A small brushed motor drives the first stage of a track gearbox through this gear.

- Motor shaft: plain, 2.3 mm in diameter, ending 8 mm beyond the inner face of the plate that carries the motor. There is no flat or key.
- The mating wheel is steel, with 47 teeth, module 0.5, 20° pressure angle and profile shift -0.3. Its teeth lie 2 to 6 mm from that plate face, 15 mm away between centres.
- The gear is fitted to the motor first, then goes with it through a 10.05 mm hole in the plate.
- Torque: 7 mN m at 10,000 rpm, and 21 mN m when the driver limits the current.
- Grease, some dust.
- Yearly need: 400.

At 15 mm between centres and module 0.5, the two gears share 60 teeth, so this one has 13. That few would be undercut with standard 20° teeth. A shift of +0.3 prevents it and matches the wheel's -0.3.

The tip diameter comes to 7.8 mm, which passes the 10.05 mm hole with the motor.

Even at the current limit, the tooth force is only 0.021 / 0.00325 = 6.5 N, about 11 MPa of bending over the wheel's 4 mm face. Brass carries that easily and runs well against greased steel. It is turned and hobbed from bar.

The teeth are 5.5 mm long. Set 1 mm off the plate, they overlap the wheel by 1 mm on one side and 0.5 mm on the other. The bore is 2.28 mm, a 0.02 mm press on the plain shaft, with 1.6 mm of metal left under the teeth.

The model, in CadQuery:

```python
"""Motor pinion."""

from math import acos, cos, degrees, radians, sin, tan
import cadquery as cq


def polar(centre, radius, angle):
    return centre[0] + radius * cos(radians(angle)), centre[1] + radius * sin(radians(angle))


STAGES = ((0.5, 13, 47), (0.6, 12, 45), (0.6, 12, 48))  # module, pinion, wheel, from the motor on
SHIFT = 0.3
BACKLASH = 0.05
MOTOR_SHAFT = 2.3
MOTOR_PINION_W = 5.5
PINION_BORE = MOTOR_SHAFT - 0.02


def tip_radius(module, teeth, shift):
    return module * (teeth / 2 + 1 + shift)


def gear_outline(module, teeth, shift):
    """Involute teeth of 20 degrees; one stands on +x."""
    involute = lambda angle: tan(angle) - angle
    pressure, pitch, tip = radians(20), module * teeth / 2, tip_radius(module, teeth, shift)
    base, root = pitch * cos(pressure), tip - 2.25 * module
    thick = module * (radians(90) + 2 * shift * tan(pressure)) - BACKLASH
    half = lambda r: degrees(thick / 2 / pitch + involute(pressure) - involute(acos(min(base / r, 1))))
    low = max(base, root)
    point = lambda r, s, k=0: polar((0, 0), r, 360 * k / teeth + s * half(r))
    outline = cq.Workplane("XY").moveTo(*point(root, -1))
    for k in range(teeth):
        if low > root:
            outline = outline.lineTo(*point(low, -1, k))
        outline = (
            outline.threePointArc(point((low + tip) / 2, -1, k), point(tip, -1, k))
            .threePointArc(point(tip, 0, k), point(tip, 1, k))
            .threePointArc(point((low + tip) / 2, 1, k), point(low, 1, k))
        )
        if low > root:
            outline = outline.lineTo(*point(root, 1, k))
        outline = outline.threePointArc(point(root, 0, k + 0.5), point(root, -1, k + 1))
    return outline.close()


def gear(module, teeth, shift, bore, width):
    return (
        gear_outline(module, teeth, shift)
        .extrude(width)
        .faces(">Z")
        .workplane(origin=(0, 0, 0))
        .hole(bore)
    )


result = gear(*STAGES[0][:2], SHIFT, PINION_BORE, MOTOR_PINION_W)
```
